Design the closure for a 15 mm laboratory vial; 2,000,000 are needed a year.

- It carries a bought sealing disc, 12 × 1.3 mm, soft silicone with a PTFE face, and presses it on the vial's rim. The disc must come away with the closure.
- Heights are measured down from the rim. The neck is 11.4 mm across, with a round thread of 12.9 mm from 1.6 to 6.2 mm. The shoulder is at 8 mm.
- Thread: 13-425, 2.12 mm pitch, single start, right hand, 13.3 mm at the closure's root and 11.86 mm over its crests.
- Closed at 500 N mm, the rim sinks 0.25 mm into the disc and pushes up with about 200 N. Nothing else may stop the closure.
- Neighbouring vials stand at 18 mm pitch; there is 8 mm of room above the rim.
- It is never pierced, and its outside must wipe clean.
- It sees -40 °C, ethanol, and steam at 121 °C when loosened.

At this volume I injection mould the cap in medical PP, which takes steam and ethanol. It turns brittle below about 0 °C, so at -40 °C a knock can crack the cap; frozen vials must be kept from knocks and drops. A hot tip feeds the roof's centre, and the threaded core unscrews, since pulling it out would stretch the crests by 12%.

The disc sits in a seat 11.7 mm across and 1.3 mm deep, gripped by 0.3 mm on diameter. The seat is narrower than the 11.86 mm crests, so the core's head passes them.

The roof is solid and 1.6 mm thick. At 8.7 mm high, the closed cap ends about 2 mm above the shoulder, and its thread runs on more than 0.5 mm above the neck's, so only the disc stops it. The bore is drawn plain at 13.15 mm; behind the real thread's root about 0.85 mm of skirt remains. That is the weak section, so closing torque must be limited.

Twenty notches in the mouth let a toothed ring hold the cap while the core turns. A 15.4 mm band leaves about 0.5 mm behind them, and less at its rounded lower edge. The skirt is smooth for wiping, at the price of wet grip, and has 1 degree of draft.

The model, in CadQuery:

```python
"""Cap, roof up: Z = 0 is its mouth, and the closed vial's rim is at Z = 6.05."""

import cadquery as cq
from math import radians, tan

LEAD_IN = 0.5  # at the cap's mouth
THREAD_D = 13.15
LINER_T = 1.3
CAP_H = 8.7
SKIRT_D = 15.1  # just above the band
DRAFT = 1
TOP_R = 1
BAND_D = 15.4
BAND_H = 1.1
BAND_SLOPE_H = 0.6
BAND_R = 0.3
ROOF = 1.6
SEAT_D = 11.7  # grips the liner; narrower than the thread's crests (11.86), so that the core unscrews through them
SEAT_CONE_H = 0.5  # leads the liner from the thread into its seat
RUN_OUT_R = 0.6  # between that cone and the thread
CORNER_R = 0.3  # of the seat
NOTCHES = 20
NOTCH_W = 1.1
NOTCH_H = 0.8  # the thread starts above them
NOTCH_D = 14.4  # across their backs
NOTCH_DRAFT = 3
NOTCH_R = 0.2
CEILING_Z = CAP_H - ROOF
SEAT_Z = CEILING_Z - LINER_T
CAP_THREAD_TOP = SEAT_Z - SEAT_CONE_H
CAP_OUTSIDE = [
    (0, CAP_H, 0),
    (SKIRT_D / 2 - (CAP_H - BAND_H - BAND_SLOPE_H) * tan(radians(DRAFT)), CAP_H, TOP_R),
    (SKIRT_D / 2, BAND_H + BAND_SLOPE_H, TOP_R),
    (BAND_D / 2, BAND_H, TOP_R),
    (BAND_D / 2, 0, BAND_R),
]
CAP_INSIDE = [
    (0, CEILING_Z, 0),
    (SEAT_D / 2, CEILING_Z, CORNER_R),
    (SEAT_D / 2, SEAT_Z, CORNER_R),
    (THREAD_D / 2, CAP_THREAD_TOP, RUN_OUT_R),
    (THREAD_D / 2, LEAD_IN, 0),
    (THREAD_D / 2 + LEAD_IN, 0, 0),
]

notch = (
    cq.Workplane("XY")
    .center(-NOTCH_W / 2, 0)
    .rect(NOTCH_W, NOTCH_W)
    .extrude(NOTCH_H, taper=NOTCH_DRAFT)
    .edges("not <Z")
    .fillet(NOTCH_R)
)

corners = CAP_OUTSIDE + CAP_INSIDE[::-1]
profile = cq.Sketch().polygon([c[:2] for c in corners + corners[:1]])
for x, z, r in corners:
    if r > 0:
        profile = profile.reset().vertices(cq.selectors.NearestToPointSelector((x, z, 0))).fillet(r)
profile = profile.reset()

notches = (
    cq.Workplane("XY")
    .polarArray(NOTCH_D / 2, 0, 360, NOTCHES)
    .eachpoint(lambda loc: notch.val().moved(loc))
)
cap = cq.Workplane("XZ").placeSketch(profile).revolve(360, (0, 0, 0), (0, 1, 0)).cut(notches)

result = cap
```
